The front of a 1.0 kg floor robot rolls on this one small wheel, which trails in a swivelling fork.

Datum: the roller's axis at its middle.
- The floor is 7.5 mm below the axis.
- The fork's cheeks are 8.9 mm apart at the axis, and the fork leaves a radius of 8 mm free round it.
- A grooved steel pin, 2 x 12, goes through both cheeks in holes of 2.25 and should turn with the roller.

It runs at 0.22 m/s on tile, wood and laminate, and often swivels on the spot, where it must not scratch or jam. Setting the robot down on its nose can put 30 N on it. Hair, grit and damp are usual. Output: 100,000 a year.

The axis height fixes the diameter at 15. I make the roller 8 wide over its hub, which leaves about 0.45 to each cheek for hair and grit.

PA6 is tough under a knock and wears slowly on grit. It also grips the pin: the bore is 1.94, or 0.06 tight, so the pin turns with the roller, and wear goes to the fork's holes, where the pin is smooth, instead of the roller's bore.

The tread is crowned from 15 across at the middle to 13.6 at its edges. When the fork swivels, the roller turns on a small patch near its middle, and no sharp edge scrubs the floor.

A solid roller would sink and go out of round as it cools in the mould. So it has a hub 5 across, a web 1.6 thick and a rim up to 2 thick, with equal hollows on both sides. The mould parts at the crown, so its seam runs just where the roller touches the floor. Flash there would be a sharp edge after all: it must stay under 0.05 high, and be tumbled off where it doesn't.

CAD program (OpenSCAD, mm):

```openscad
// Caster roller. The origin is the middle of its axis, which is z here and lies level in the robot.

$fn = 96;

THIN = 1.6;  // inner walls
LEAD = 0.3;  // lead-in of holes, seats and shaft ends
PRESS = 0.06;
PIN_D = 2;
ROLLER_D = 15;
ROLLER_W = 8;

eps = 0.01;

// A hole with a lead-in at its mouth.
module bore(d, mouth, floor) {
    rotate_extrude()
        polygon([
            [0, mouth + eps],
            [d / 2 + LEAD, mouth + eps],
            [d / 2 + LEAD, mouth],
            [d / 2, mouth - LEAD],
            [d / 2, floor - eps],
            [0, floor - eps]
        ]);
}

r = ROLLER_D / 2;
w = ROLLER_W / 2;
hub = 2.5;
half = [[hub - 0.1, w], [hub, THIN / 2], [r - 2, THIN / 2], [r - 1.9, w - 0.3], [r - 0.7, w - 0.3]];

// The crowned tread is an arc between the rim's outer edges, r at its middle.
edge = half[len(half) - 1];
crown = r - edge[0];
tread_r = (pow(edge[1], 2) + pow(crown, 2)) / (2 * crown);
tread_angle = asin(edge[1] / tread_r);
steps = 32;
tread = [
    for (i = [1 : steps - 1])
        let (a = tread_angle * (1 - 2 * i / steps))
        [r - tread_r + tread_r * cos(a), tread_r * sin(a)]
];

module roller() {
    difference() {
        rotate_extrude()
            polygon(concat(
                [[0, w]],
                half,
                tread,
                [for (i = [len(half) - 1 : -1 : 0]) [half[i][0], -half[i][1]]],
                [[0, -w]]
            ));
        bore(PIN_D - PRESS, w, -w);
    }
}

roller();
```
